A circlip on a 26 mm hub would scrape on the soft steel plate behind it, because the hub shifts up to 0.3 mm sideways as it turns. Put something between them.

Measured from the plate's front, z = 0, the circlip's back face stands at 0.5 mm. Keep at least 0.1 mm of that free, or the coupling binds. The plate's bore is 27 mm. The circlip is 29.7 across its ring, with a 1.3 mm gap and two ears that reach to radius 17.2. Screw heads on the plate begin at radius 20.

Allow 400 N of thrust, in grease, at 2,000 rpm. We fit one per reducer, 3,000 a year.

The gap in the circlip is what would dig into the plate, so a closed, hard ring goes under it. Only 0.4 mm of height is usable. The washer is 0.3 mm thick and leaves 0.2 mm of play.

At that thickness it is laser cut from hardened spring steel strip, which needs no heat treatment afterward, and tumbled to take off the burr.

The 26.4 mm bore slips over the hub. The outside is 29.7, the same as the circlip's ring, so the ring is supported out to its edge. Centred, the washer bears on the plate from 27 to 29.7 mm: π/4 × (29.7² − 27²) = 120 mm², about 3 MPa at 400 N. Shifted by the hub's 0.3 mm and its own 0.2 mm clearance, it still overlaps the plate by at least 0.85 mm all round.

The part in CadQuery (millimetres):

```python
"""Thrust washer."""

import cadquery as cq

WASHER_T, WASHER_BORE = 0.3, 26.4
CLIP_D = 29.7

result = (
    cq.Workplane("XY")
    .circle(CLIP_D / 2)
    .circle(WASHER_BORE / 2)
    .extrude(WASHER_T)
)
```
